One side of the closed room round a battery breaker is still to be designed: an earthed wall that also shuts the room from below and carries a clear front pane. Datum is the steel mounting plate's face, on the breaker's centre line at the plate's mid-height: the plate has M6 threads 150 mm to the side at ±78 mm, the pane's back is 93 mm ahead with M6 screws 120 mm to the side at ±78 mm, and the roof is 168 mm up. Insulation covers the plate out to 131 mm, live bars reach 107 mm and need 8 mm of air, the breaker's terminal shield has its side at 54.7 mm from 70 to 132 mm down, and a terminal rail starts at 175 mm; four 2.8 mm signal wires leave the breaker 45 mm ahead and 28 mm up, and pass through a 12 mm grommet to that rail. Yearly need: 1,000.

A Z-shaped sheet with a floor meets all of this in one piece. It is galvanised steel, 1.5 mm, laser cut and bent, and its bare zinc earths it through the plate.

- **Wall:** its inner face is 135 mm from the centre line, which leaves 28 mm to the live bars. It is 264 mm high and ends 8 mm below the roof.
- **Rear flange:** 27 mm, turned outward, because the insulation lies inside. It stops 13 mm short of the terminal rail.
- **Front flange:** turned inward behind the pane, with two holes for self-clinching M6 nuts.
- **Sill:** it reaches in 78 mm, to 2.3 mm from the terminal shield, and so closes this side of the room from below.
- **Wires:** the 12 mm grommet hole is level with the breaker's signal terminals. Two slots 45 mm below it take a cable tie, so a tug doesn't reach the terminals.
- **Plate holes:** 8 mm for M6, to allow for tolerance.

CAD program (CadQuery, mm):

```python
"""Right guard cheek, as seen from behind the plate. The signal wires pass through this one.

The origin is on the plate's face and the wall's inner face, 135 to the side of the breaker's centre line and 28 above the plate's mid-height.
x points away from the breaker, y to the pane and z up. PLATE_Z and CHEEK_Z are heights above the floor.
"""

import cadquery as cq

BOTH = (-1, 1)
CLINCH_HOLE = {4: 5.4, 5: 6.4, 6: 8.7}
PANEL_HOLE = 8  # for M6, with play for the tolerance of sheet and plate
RELIEF = 0.5  # from a bend to the end of the flange next to it
TIE_BAR, TIE_SLOT = 5, (7, 3)  # a cable tie goes round the bar between two slots
SKIN = 1.5
PLATE_Z = 1800
CHEEK_Z = 1828
CHEEK_D = 93
CHEEK_H = 264
CHEEK_FLANGE = 27
CHEEK_SCREW = 15
CHEEK_SCREW_RISE = 78
CHEEK_SILL = 78  # reaches in to the terminal shield
GROMMET_HOLE = 12
GROMMET_Y = 45
TIE_DROP = 45


def near(*point):
    """Selects the edge whose middle is at the point."""
    return cq.selectors.NearestToPointSelector(point)


def tie_slots():
    """The two slots for a cable tie; the cable runs down the wall, along z."""
    return (
        cq.Workplane("YZ", origin=(0, GROMMET_Y, -TIE_DROP))
        .rarray(TIE_BAR + TIE_SLOT[1], 1, 2, 1)
        .slot2D(*TIE_SLOT, angle=90)
        .extrude(SKIN)
    )


def guard_cheek():
    """Reaches up to the roof. Its sill shuts the guard from below."""
    under, bend, sill = CHEEK_D - SKIN, 2 * SKIN + RELIEF, -CHEEK_H / 2 - SKIN - RELIEF
    rows = [PLATE_Z + s * CHEEK_SCREW_RISE - CHEEK_Z for s in BOTH]
    web = (
        cq.Workplane("XY")
        .polyline([
            (-CHEEK_FLANGE, under), (0, under), (0, 0), (CHEEK_FLANGE, 0),
            (CHEEK_FLANGE, SKIN), (SKIN, SKIN), (SKIN, CHEEK_D), (-CHEEK_FLANGE, CHEEK_D),
        ])
        .close()
        .extrude(CHEEK_H / 2, both=True)
        .edges(near(0, under, 0) + near(SKIN, SKIN, 0)).fillet(SKIN)
        .edges(near(SKIN, CHEEK_D, 0) + near(0, 0, 0)).fillet(2 * SKIN)
        .edges("|Y and (<X or >X)").fillet(5)
    )
    shelf = (
        cq.Workplane("XZ", origin=(0, bend, 0))
        .polyline([
            (0, 0), (0, sill), (-CHEEK_SILL, sill),
            (-CHEEK_SILL, sill - SKIN), (SKIN, sill - SKIN), (SKIN, 0),
        ])
        .close()
        .extrude(-(CHEEK_D - 2 * bend))
        .edges(near(0, CHEEK_D / 2, sill)).fillet(SKIN)
        .edges(near(SKIN, CHEEK_D / 2, sill - SKIN)).fillet(2 * SKIN)
        .edges("|Z and <X").fillet(2)
    )
    panel_holes = (
        cq.Workplane("XZ")
        .pushPoints([(CHEEK_SCREW, z) for z in rows])
        .circle(PANEL_HOLE / 2)
        .extrude(-SKIN)
    )
    clinch_holes = (
        cq.Workplane("XZ", origin=(0, under, 0))
        .pushPoints([(-CHEEK_SCREW, z) for z in rows])
        .circle(CLINCH_HOLE[6] / 2)
        .extrude(-SKIN)
    )
    return web.union(shelf).cut(panel_holes).cut(clinch_holes)


grommet_hole = cq.Workplane("YZ").center(GROMMET_Y, 0).circle(GROMMET_HOLE / 2).extrude(SKIN)

result = guard_cheek().cut(grommet_hole).cut(tie_slots())
```
